- Closes the motor space of a robot joint and holds the rotor's rear bearing. Datum: the housing's seat, z = 0, z toward the motor.
- Housing: bore 85.05 mm ahead of the seat, 111.6 mm of room behind it; four M4 threads on a 98 mm circle at 65°, 115°, 245° and 295°.
- Bearing: 40 × 52 × 7 mm, front face at z = 2.5. It is bonded in while a gauge centres the shaft. Only its outer ring may be touched.
- Behind: two plates on four M4 pillars (8 mm studs, 96 mm circle, every 90° from 45°), located by two 4 mm dowels on the same circle at 22° and 202°.
- Brake pin: a 4 mm stem at radius 36 mm, 180°, always 3 mm inside this part, and 3.2 mm further when it drops. Side force 70 N.
- Wires pass at 0° (16 mm wide, outside radius 42 mm) and at 90° (10 mm wide, outside radius 33 mm).
- 1,800 a year.

The bearing seat and the pilot have to share one axis, so I turn both in one clamping from 6061. The pilot is 85.045 mm across, which leaves 0.005 mm of play in the housing. The bearing's seat is 52.02 mm: loose enough for the gauge to centre the shaft while the bond cures.

Behind the bearing stands a lip 4.5 mm thick, bored 46 mm, so that it carries the outer ring and stays clear of the inner one.

The flange is 107 mm across and 9 mm thick. That gives the pillars' 8 mm studs two diameters of thread and the pressed dowels a firm hold. The brake stem runs in a blind hole of 4.1 mm, 6.7 mm deep, which covers its 6.2 mm at full stroke with 0.5 mm to spare. Guided here, the pin isn't left to take the 70 N as a cantilever.

Two round-ended notches, milled in from the rim, let the wires past.

The part in FreeCAD (millimetres):

```python
"""Large bearing plate. Z points toward the motor, as in the brief, but the housing's seat lies at z = -21."""

import math
import FreeCAD as App
import Part
from FreeCAD import Vector

CLEARANCE = {2: 2.4, 2.5: 2.9, 3: 3.4, 4: 4.5, 5: 5.5, 6: 6.6, 8: 9}  # ISO 273 medium
LEAD_IN = 0.4  # chamfer on pilots, bores and shaft ends
CLOSE_PLAY = 0.02  # play on the diameter, of the bearing in its bonded seat
TRUE_PLAY = 0.005  # play on the diameter, of the pilots and seats that centre the rigid wave generator: ground or fine-turned, paired by gauge, and fitted with the housing warm
REAM_FIT = 0.02  # a dowel's hole is this much under its size to press, and over to slip

# A joint module. Z is its axis and points to the output; the side port's axis is X.

# housing
rib_angles = (65, 115, 245, 295)
way_floor = 50  # the cable way opens into the room round the sleeve

# rotor shaft, its bearings and seal
bearing_od, bearing_wide = 52, 7  # 6808
rear_seat = bearing_od + CLOSE_PLAY  # H7 for the bond
bearing_lip = 46  # shoulder on the outer ring

# frameless motor
stator_od, stator_bore, stator_rim = 85, 63, 2.2
stator_seat = stator_od + 0.05

# rear bearing plate
plate_seat, plate_front, plate_back, plate_d = -21, -18.5, -30, 107
plate_m, plate_r = 4, 49
harness_notch, lead_notch, lead_angle = 16, 10, 90
coil_r = (stator_od / 2 - stator_rim + stator_bore / 2 + 1.3) / 2  # the phase leads leave here

# pin brake
brake_angle, brake_r = 180, 36
stroke = 3.2
stem_d, stem_guided = 4, 3  # the pin's stem passes outside the star and stays in the bearing plate
guide_d, guide_deep = stem_d + 0.1, stem_guided + stroke + 0.5

# pillars and what they carry
pillar_m, pillar_r = 4, 48
pillar_angles = (45, 135, 225, 315)
dowel_d, dowel_angles = 4, (22, 202)  # locate both plates on the bearing plate, and take the brake's blows


def polar(r, angle, z=0):
    a = math.radians(angle)
    return Vector(r * math.cos(a), r * math.sin(a), z)


def half_section(*corners):
    """The outline of a round piece through (diameter, z); a third number chamfers that corner."""
    points = [Vector(c[0] / 2, 0, c[1]) for c in corners]
    outline = []
    for k, corner in enumerate(corners):
        here, beside = points[k], (points[k - 1], points[(k + 1) % len(points)])
        outline += [here + (p - here).normalize() * corner[2] for p in beside] if len(corner) > 2 else [here]
    return Part.Face(Part.makePolygon(outline + [outline[0]]))


def notch(r, angle, wide, reach=30):
    """A round-ended slot that runs outward from r."""
    half = wide / 2
    a, b = Vector(r, -half, 0), Vector(r + reach, -half, 0)
    c, d = Vector(r + reach, half, 0), Vector(r, half, 0)
    outline = Part.Wire([
        Part.LineSegment(a, b).toShape(),
        Part.LineSegment(b, c).toShape(),
        Part.LineSegment(c, d).toShape(),
        Part.Arc(d, Vector(r - half, 0, 0), a).toShape(),
    ])
    slot = Part.Face(outline).extrude(Vector(0, 0, plate_back - 1))
    return slot.rotated(Vector(0, 0, 0), Vector(0, 0, 1), angle)


def wire_notches():
    """(r, angle, width) of the ways for the harness and for the motor's leads through the rear plate."""
    return [(way_floor, 0, harness_notch), (coil_r + 1, lead_angle, lead_notch)]


def holes(d, r, angles):
    long = plate_front - plate_back + 2
    return [Part.makeCylinder(d / 2, long, polar(r, a, plate_back - 1)) for a in angles]


def make_bearing_plate():
    pilot, stop = stator_seat - TRUE_PLAY, plate_front - bearing_wide
    section = half_section(
        (rear_seat, plate_front, LEAD_IN), (pilot, plate_front, LEAD_IN), (pilot, plate_seat),
        (plate_d, plate_seat, LEAD_IN), (plate_d, plate_back, LEAD_IN),
        (bearing_lip, plate_back, 0.3), (bearing_lip, stop), (rear_seat, stop))
    plate = section.revolve(Vector(0, 0, 0), Vector(0, 0, 1), 360)
    cutters = holes(CLEARANCE[plate_m], plate_r, rib_angles)
    cutters += holes(pillar_m, pillar_r, pillar_angles)
    cutters += holes(dowel_d - REAM_FIT, pillar_r, dowel_angles)
    cutters.append(Part.makeCylinder(guide_d / 2, guide_deep, polar(brake_r, brake_angle, plate_back)))
    cutters += [notch(*way) for way in wire_notches()]
    for cutter in cutters:
        plate = plate.cut(cutter)
    return plate.removeSplitter()


result = make_bearing_plate()
Part.show(result)
```
